The upper front of a blood analyzer is closed by one lifting part, 1,000 a year. Measure x from the middle, y rearward from the flat front face and z from the bench. Side and top panels, 530 mm apart and 630 mm high, begin at y = 100; a fixed fascia lies below z = 235, and below 335 at the back of a hand recess, which starts at x = 136 and is 75 mm deep. Two 3 mm hinge arms take 3.5 x 13 mm tapping screws at x = ±92, z = 455 and 555, y = 4, each pulling up to 60 N. A hood screws on at x = ±112, at y = -66, z = 265 and y = -36, z = 415. Behind it tubes move within x = ±95, up to z = 430. A 6 x 16 mm lamp shows at x = 208, z = 445. Below it a steel probe hangs into the recess at x = 206, y = 48, down to z = 291, and a rinse block, 16 mm wide and 24 mm deep, slides down it from z = 371; the cover guards them down to z = 335. Disinfectant and flame rules apply.

Recess, raised middle and screw points lie at many depths. One moulding in ABS V0 gives them all, with a 3 mm wall, 1° of draft and inner corners of about half a wall.

Each hinge point is a boss 13 mm deep with a 2.8 mm hole. The screw holds over about 10 mm, so 60 N makes 60 / (π x 3.5 x 10) = 0.55 MPa in the plastic. A rib ties the two bosses of each arm and spreads the pull into the wall. It is 1.8 mm thick at its root, 60% of the wall: at 3 mm, as much as the wall itself, it would leave a sink mark down the visible front.

The hood's points stand well ahead of the face, so hollow posts reach out to them, 54 mm at the longest. The screws go in from behind and don't show. Between the posts an opening 208 mm wide, up to z = 440, lets the tubes move.

The seam edge leans 3° from the pull, so cavity and core shut on each other there without a slide. The sprue sits at z = 449, and the 7 mm hole left by drilling it out is behind the hood.

The part in CadQuery (millimetres):

```python
"""Front cover."""

import math
import cadquery as cq

BACK = (0, 1, 0)
FRONT = (0, -1, 0)
UP = (0, 0, 1)
SIDES = (-1, 1)
M3_CLEAR = 3.4
HALF, HEIGHT = 265, 630
COVER_BACK = 100  # where the mouldings meet the steel panels
WALL = 3
DRAFT = 1
EDGE_R = 8
SHUT_OFF = 3  # a moulding's open edges lean so far from the pull, and cavity and core shut on each other along them
SLOPE, SHUT_SLOPE = (math.tan(math.radians(angle)) for angle in (DRAFT, SHUT_OFF))
CORNER_R, ROOT_R = WALL / 2, WALL / 4  # inside corners between walls, and at the roots of ribs and bosses
CREASE_Z, CREASE_R, CROWN_Y = 578, 30, 28
BULGE_Y, BULGE_FLAT, BULGE_HALF, BULGE_TOP = -12, 121, 134, 596
SEAM_Z, BROW_Z, BROW_R = 235, 398, 22
RECESS_X, RECESS_Y, RECESS_TOP = 136, 75, 335
GUARD_X, GUARD_W, GUARD_Y = 206, 88, 20
LAMP_X, LAMP_Z, LAMP_W, LAMP_H = 208, 445, 6, 16
WINDOW_HALF, WINDOW_TOP = 104, 440  # opening behind the hood
SPRUE_Z, SPRUE_HOLE = 449, 7  # where the sprue is drilled out
HOOD_SCREWS = [(s * 112, y, z) for s in SIDES for y, z in ((-66, 265), (-36, 415))]  # where the cover's posts meet the hood's bosses
HINGE_X, HINGE_BOSS_Y, HINGE_BOSS_Z = 92, 4, (455, 555)  # the cover's bosses
PROBE_Y = 48
COVER_STEP = RECESS_X + 5


def block(x0, x1, y0, y1, z0, z1):
    return cq.Workplane("XY", origin=(x0, y0, z0)).box(x1 - x0, y1 - y0, z1 - z0, centered=False)


def prism(lo, hi, corners):
    """Extrudes corners (y, z) from lo to hi along x."""
    return cq.Workplane("YZ", origin=(lo, 0, 0)).polyline(corners).close().extrude(hi - lo)


def peg(d, point, length, tip):
    """A round peg that stands on point and runs back; it tapers to diameter tip."""
    return cq.Workplane(obj=cq.Solid.makeCone(d / 2, tip / 2, length, cq.Vector(point), cq.Vector(BACK)))


def holes(d, points, depth):
    """Holes from points on a face that looks forward."""
    tools = cq.Workplane("XZ")
    for p in points:
        tools = tools.union(cq.Workplane("XZ", origin=p).circle(d / 2).extrude(-depth))
    return tools


def about(centre, reach):
    return (centre - reach, centre + reach)


def facet(body, point, normal, inset):
    """Cuts off what lies outside a face through point, set in by inset."""
    plane = cq.Plane(origin=point, normal=normal)
    return body.cut(cq.Workplane(plane).workplane(offset=-inset).rect(2000, 2000).extrude(1000))


def facet_through(body, a, b, c, inset):
    """The same for a face through three points that looks forward."""
    normal = (cq.Vector(b) - cq.Vector(a)).cross(cq.Vector(c) - cq.Vector(a))
    return facet(body, a, normal if normal.y < 0 else normal * -1, inset)


def flanks(body, x0, x1, y, inset):
    """Both sides of a moulding that is drawn forward; they stand at x0 and x1 at depth y."""
    body = facet(body, (x0, y, 0), (-1, -SLOPE, 0), inset)
    return facet(body, (x1, y, 0), (1, -SLOPE, 0), inset)


def fin(x, root, corners, thick=WALL):
    """A rib across x with corners (y, z); it is so thick at y = root, and drafted from there."""
    rib = prism(*about(x, thick / 2), corners)
    for s in SIDES:
        rib = facet(rib, (x + s * thick / 2, root, 0), (s, 0.6 * SLOPE, 0), 0)
    return rib


def drawn(y, corners, slope):
    """A solid with corners (x, z) at depth y, which runs to behind the mouldings, rises by slope and leans to the right by the shut-off."""
    wire = cq.Wire.makePolygon([cq.Vector(x, y, z) for x, z in corners], close=True)
    return cq.Workplane(obj=cq.Solid.extrudeLinear(wire, [], cq.Vector(SHUT_SLOPE, 1, slope) * (COVER_BACK + 10 - y)))


def middle(edge):
    return edge.positionAt(0.5)


def round_edges(body, edges, radius):
    return body.newObject(edges).fillet(radius)


def round_at(body, point, radius):
    """Rounds the edge that is nearest to point."""
    vertex = cq.Vertex.makeVertex(*point)
    return round_edges(body, [min(body.edges().vals(), key=lambda e: e.distance(vertex))], radius)


def inside_corners(body):
    """The edges at which two faces meet in a sharp hollow."""
    shape, found = body.val(), []
    for edge in body.edges().vals():
        point = middle(edge)
        first, *others = [face.normalAt(point) for face in edge.ancestors(shape, "Face").Faces()]
        for second in others:
            if first.getAngle(second) > math.radians(10) and shape.isInside(point + (first - second).normalized() * 0.05):
                found.append(edge)
    return found


def side_edges(body, side, before):
    """The edges of the largest face on that side that lie ahead of y = before."""
    face = max((f for f in body.faces().vals() if f.normalAt().x * side > 0.99), key=lambda f: f.Area())
    return [e for e in face.Edges() if middle(e).y < before]


def front_cover_form(wall=0):
    back, low, brow = COVER_BACK + wall, SEAM_Z - 20, BROW_Z + wall

    recess = prism(RECESS_X - 5, HALF + 10, [(-BROW_R, low - 1), (-BROW_R, brow + 2 * BROW_R), (wall, brow + 2 * BROW_R), (wall, brow),
                                             (RECESS_Y + wall, brow - 3), (RECESS_Y + wall, low - 1)])
    recess = round_at(recess, (RECESS_X, wall, brow), BROW_R - wall)
    recess = round_at(recess, (RECESS_X, RECESS_Y + wall, brow - 3), 12 + wall)
    recess = facet(recess, (RECESS_X, 0, 0), (-1, SLOPE, 0), -wall)
    recess = round_at(recess, (RECESS_X, RECESS_Y, RECESS_TOP), CORNER_R + wall)

    head = prism(-HALF - 5, HALF + 5, [(back, low), (wall, low), (wall, HEIGHT), (back, HEIGHT)])
    head = facet(head, (0, COVER_BACK, HEIGHT), (0, -SLOPE, 1), wall)
    head = facet_through(head, (0, 0, CREASE_Z), (1, 0, CREASE_Z), (0, CROWN_Y, HEIGHT), wall)
    head = round_at(head, (0, 0, CREASE_Z), CREASE_R - wall)
    head = round_at(head, (0, CROWN_Y, HEIGHT), 2 * EDGE_R - wall)
    head = flanks(head.cut(recess), -HALF, HALF, COVER_BACK, wall)
    head = round_edges(head, [e for s in SIDES for e in side_edges(head, s, COVER_BACK - 1) if middle(e).z > low + 1], EDGE_R - wall)
    head = facet(head, (0, COVER_BACK, low + wall + 1), (0, -SLOPE, -1), 0)

    bulge = block(-BULGE_HALF - 9, BULGE_HALF + 9, BULGE_Y + wall, 20, low + 8 + wall, BULGE_TOP + 20)
    for s in SIDES:
        bulge = facet_through(bulge, (s * BULGE_FLAT, BULGE_Y, 0), (s * BULGE_FLAT, BULGE_Y, 1), (s * BULGE_HALF, 0, 0), wall)
    bulge = facet_through(bulge, (0, BULGE_Y, CREASE_Z - 4), (1, BULGE_Y, CREASE_Z - 4), (0, 11, BULGE_TOP), wall)
    bulge = round_at(bulge, (0, BULGE_Y, CREASE_Z - 4), CREASE_R - 10 - wall)
    bulge = round_edges(bulge, [e for e in bulge.edges().vals() if BULGE_FLAT - 6 < abs(middle(e).x) < BULGE_HALF + 6
                                and middle(e).y < 5 and middle(e).z > SEAM_Z], 12 - wall)
    bulge = bulge.cut(block(0, HALF, wall, RECESS_Y, low, brow + 2 * BROW_R))
    bulge = facet(bulge, (0, 20, low + 8 + wall), (0, -SLOPE, -1), 0)

    guard = block(GUARD_X - GUARD_W, GUARD_X + GUARD_W, GUARD_Y + wall, RECESS_Y + 10, RECESS_TOP - 10, BROW_Z + 15)
    guard = flanks(guard, *about(GUARD_X, GUARD_W / 2), GUARD_Y, wall)
    guard = guard.edges("|Z").edges("<Y").fillet(EDGE_R - wall)
    guard = facet(guard, (0, RECESS_Y + 10, RECESS_TOP - 10 + wall), (0, -SLOPE, -1), 0)

    form = head.union(bulge).union(guard)
    form = round_at(form, (GUARD_X, GUARD_Y + wall, brow - 1), CORNER_R + wall)
    for x, y, z in HOOD_SCREWS:  # hollow posts
        form = form.union(peg(11 - 1.4 * wall, (x, y + wall, z), BULGE_Y + 5 - y, 12.6 - 1.4 * wall))
    if wall:  # a cove where the raised panel's flank meets the side of the recess
        run = (BULGE_HALF - BULGE_FLAT) / -BULGE_Y
        flank, side = BULGE_HALF - wall * math.hypot(1, run), RECESS_X - wall * math.hypot(1, SLOPE)
        y = (side - flank) / (run - SLOPE)
        cove = (
            cq.Workplane("XY", origin=(0, 0, low))
            .polyline([(flank, 0), (flank + y * run, y), (side + 2 * y * SLOPE, 2 * y), (side + 1, 2 * y), (side + 1, 0)])
            .close()
            .extrude(brow - low)
        )
        form = form.cut(round_at(cove, (flank + y * run, y, (low + brow) / 2), wall))
        return round_edges(form, [e for e in form.edges("%CIRCLE").vals() if middle(e).y < BULGE_Y], 0.5)
    return round_edges(form, [e for e in inside_corners(form) if middle(e).x < RECESS_X + 5 and middle(e).z > SEAM_Z], CORNER_R)


def under_seam(step):
    """What lies below the seam between front cover and fascia, which falls to the rear by the shut-off."""
    y, far = BULGE_Y - 1, HALF + 60
    x, low, high = step - (RECESS_Y - y) * SHUT_SLOPE, SEAM_Z - y * SHUT_SLOPE, RECESS_TOP + (PROBE_Y - y) * SHUT_SLOPE
    return drawn(y, [(-far, -50), (far, -50), (far, high), (x, high), (x, low), (-far, low)], -SHUT_SLOPE)


def recess_notch():
    """The side of the recess ends ahead of the fascia."""
    x0, x1, top = RECESS_X - 9, COVER_STEP + 0.5, RECESS_TOP - 1
    return drawn(RECESS_Y - 1, [(x0, 0), (x1, 0), (x1, top), (x0, top)], SHUT_SLOPE)


def make_front_cover():
    cover = front_cover_form().cut(front_cover_form(WALL))
    cover = cover.cut(under_seam(COVER_STEP)).cut(recess_notch())
    cover = cover.cut(block(-WINDOW_HALF, WINDOW_HALF, BULGE_Y - 1, 0, 0, WINDOW_TOP).edges("|Y").fillet(10))
    lamp = cq.Plane(origin=(LAMP_X, 0, LAMP_Z), xDir=UP, normal=FRONT)
    cover = cover.cut(cq.Workplane(lamp).slot2D(LAMP_H, LAMP_W).extrude(-WALL))
    for p in HOOD_SCREWS:
        cover = cover.cut(cq.Workplane("XZ", origin=p).circle(M3_CLEAR / 2).extrude(-WALL))
    cover = cover.cut(cq.Workplane("XZ", origin=(0, BULGE_Y, SPRUE_Z)).circle(SPRUE_HOLE / 2).extrude(-WALL))

    inside, (low, high) = BULGE_Y + WALL, HINGE_BOSS_Z  # bosses for the hinge arms, and the rib that ties them, thinner than the wall against sink marks
    bosses = [(x, z) for x in about(0, HINGE_X) for z in HINGE_BOSS_Z]
    for x in about(0, HINGE_X):
        cover = cover.union(fin(x, inside, [(inside - 1, low - 9), (HINGE_BOSS_Y - 2, low - 1), (HINGE_BOSS_Y - 2, high + 1), (inside - 1, high + 9)], 0.6 * WALL))
    for x, z in bosses:
        cover = cover.union(peg(7.7, (x, inside - 1, z), HINGE_BOSS_Y - inside + 1, 7.2))
    cover = round_edges(cover, [e for e in inside_corners(cover) if abs(middle(e).y - inside) < 0.01], ROOT_R)
    return cover.cut(cq.Workplane("XZ", origin=(0, inside, 0)).pushPoints(bosses).circle(2.8 / 2).extrude(inside - HINGE_BOSS_Y))


result = make_front_cover()
```
